Needed: the head of a 1.75 kW hob burner, which mixes gas with air and spreads it into a ring of flames under a loose cap. Heights are from the upper face of the dish around it.

- Cup rim: radius 23.5 to 25.9 mm, 0.5 mm up. The head lifts off by hand.
- Guide: four ribs at the diagonals leave a free circle of 19.1 mm at 18 mm down and 20 mm at 5 mm down.
- Jet: on the axis, 22.3 mm down, blowing up. Air comes from above the dish.
- Cap: enamelled steel, 70 mm across, inside of its rim 67 mm, rim 2.2 mm deep, underside 19.5 mm up. It must stay centred.
- Electrode and thermocouple: 31 mm out, at 75° and 105°; 5 mm bodies, tips about 16.5 mm up, each facing a flame. The electrode's pin is 1.6 mm thick and needs a gap of about 3 mm.
- Spills must not run into the cup.
- Cap at 400 °C; 120,000 a year.

Twenty-four flame slots would be slow to cut, so they are cast. The head is die cast in aluminium A380 and polished. The slots are open at the top, where the cap closes them, and so need no slides. Each is 5 mm deep and 1.7 mm wide on average, 204 mm² in all, or 8.6 W/mm².

The throat starts with a 14 mm bore and widens by 2° a side, which is also its draft. Outside it is 18.4 mm at the bottom, about 0.35 mm clear of the ribs all round.

Four fins stand on the cup's rim and hold the 82 mm skirt 4 mm above the dish. Air passes between them, while the skirt sheds spills beyond the cup. Four lugs centre the cap with 0.4 mm of play. Two niches in the crown let the probes stand before a slot, leave the spark its 3 mm, and fix the head's angle. The cap's rim is nearer to the electrode's pin, at 1.9 mm, so only its enamel keeps the spark in the niche: the enamel must cover the rim's lower edge too.

CAD program (FreeCAD, mm):

```python
"""Medium head."""

import FreeCAD as App
import Part
from FreeCAD import Vector
import math

TOP = 58
skirt, cap, crown, ring, throat, ports, probes = 41, 35, 29.5, 31, 7, 24, (75, 105)  # 1.75 kW
DISH_T = 0.8
DISH_Z = TOP + 7
PLATEAU = DISH_Z + DISH_T
SKIRT_Z = 4
CROWN_Z = 19.5
CAP_T = 1.5
LUG_W = 2.8
FLAME_W = 1.7
FLAME_H = 5
THROAT_Z = -18
HEAD_WALL = 2.2
CUP_WALL = 2.4
CUP_RIM = PLATEAU + 0.5
Z_AXIS = Vector(0, 0, 1)


def outline(corners):
    """A polygon; a corner's third value is its radius."""
    points = [Vector(corner[0], 0, corner[1]) for corner in corners]
    edges, ends = [], []
    for i, corner in enumerate(corners):
        point = points[i]
        if len(corner) == 3:
            radius = corner[2]
            back = (points[i - 1] - point).normalize()
            ahead = (points[(i + 1) % len(points)] - point).normalize()
            half = back.getAngle(ahead) / 2
            first = point + back * (radius / math.tan(half))
            last = point + ahead * (radius / math.tan(half))
            middle = point + (back + ahead).normalize() * (radius / math.sin(half) - radius)
            edges.append(Part.Arc(first, middle, last).toShape())
            ends.append((first, last))
        else:
            ends.append((point, point))
    for i in range(len(ends)):
        edges.append(Part.LineSegment(ends[i - 1][1], ends[i][0]).toShape())
    return Part.Face(Part.Wire(Part.sortEdges(edges)[0]))


def turned(profile):
    """A solid of revolution about Z, from (radius, z) corners."""
    return outline(profile).revolve(Vector(0, 0, 0), Z_AXIS, 360)


def cone(d0, d1, z0, z1):
    return Part.makeCone(d0 / 2, d1 / 2, z1 - z0, Vector(0, 0, z0))


def polar(r, angle):
    return Vector(r * math.cos(math.radians(angle)), r * math.sin(math.radians(angle)), 0)


DIAGONALS = (45, 135, 225, 315)
bowl = ring - 7.5


def throat_radius(z):
    return throat + (z - THROAT_Z) * math.tan(math.radians(2))


def block(r, angles, length, width, z0, z1, taper=3):
    """Radial blocks with their middles at r, which narrow from z0 to z1."""
    height = abs(z1 - z0)
    inset = height * math.tan(math.radians(taper))
    x, y = length / 2, width / 2
    # A wedge narrows along its Y, which is then turned up or down
    one = Part.makeWedge(-x, 0, -y, inset - y, inset - x, x, height, y, y - inset, x - inset)
    one.rotate(Vector(0, 0, 0), Vector(1, 0, 0), 90 if z1 > z0 else -90)
    one.translate(Vector(r, 0, z0))
    return [one.rotated(Vector(0, 0, 0), Z_AXIS, angle) for angle in angles]


def flame_ports(count, start, end, depth=FLAME_H):
    """Slots in a crown, open at the top."""
    angles = [i * 360 / count for i in range(count)]
    return block((start + end) / 2, angles, end - start, FLAME_W + 0.4, CROWN_Z, CROWN_Z - depth, 4.5)


def cap_lugs():
    """Four lugs between the ports reach out to the cap's rim, and centre it"""
    a, start, end = 45 - 180 / ports, crown - 0.7, cap - CAP_T
    return block((start + end) / 2, (a, -a, 180 + a, 180 - a), end - start, LUG_W, 9.6, CROWN_Z - 1.2)


floor, rim = 12, bowl + CUP_WALL + 0.4

body = turned([(0, THROAT_Z), (throat + HEAD_WALL, THROAT_Z), (throat_radius(floor) + HEAD_WALL, floor - HEAD_WALL, 1), (crown - 1.5, floor - HEAD_WALL, 3),
               (skirt - 2, SKIRT_Z), (skirt, SKIRT_Z), (skirt - 0.1, SKIRT_Z + 1.2), (crown + 0.3, floor), (crown, CROWN_Z), (crown - 2.6, CROWN_Z), (crown - 3.1, floor, 0.8),
               (throat + 6, floor), (throat + 3, floor + 1.5), (0, floor + 1.5)])
for a in probes:
    boss = cone(12, 11.4, floor - 1, CROWN_Z).translated(polar(ring, a))
    body = body.fuse(boss.common(Part.makeCylinder(crown - 0.5, CROWN_Z)))

body = body.fuse(block((throat + 1 + rim) / 2, DIAGONALS, rim - throat - 1, 3, floor - 1, CUP_RIM - PLATEAU, 2.5))  # fins stand on the cup's rim; the primary air passes between them
body = body.fuse(cap_lugs())
body = body.cut(flame_ports(ports, ring - 8, crown + 1.5))

# The throat, and the niches in which the probes stand before a port
body = body.cut(cone(2 * throat, 2 * throat_radius(CROWN_Z), THROAT_Z, CROWN_Z))
for a in probes:
    body = body.cut(cone(6.6, 7.8, SKIRT_Z, CROWN_Z).translated(polar(ring, a)))

result = body.removeSplitter()
Part.show(result)
```
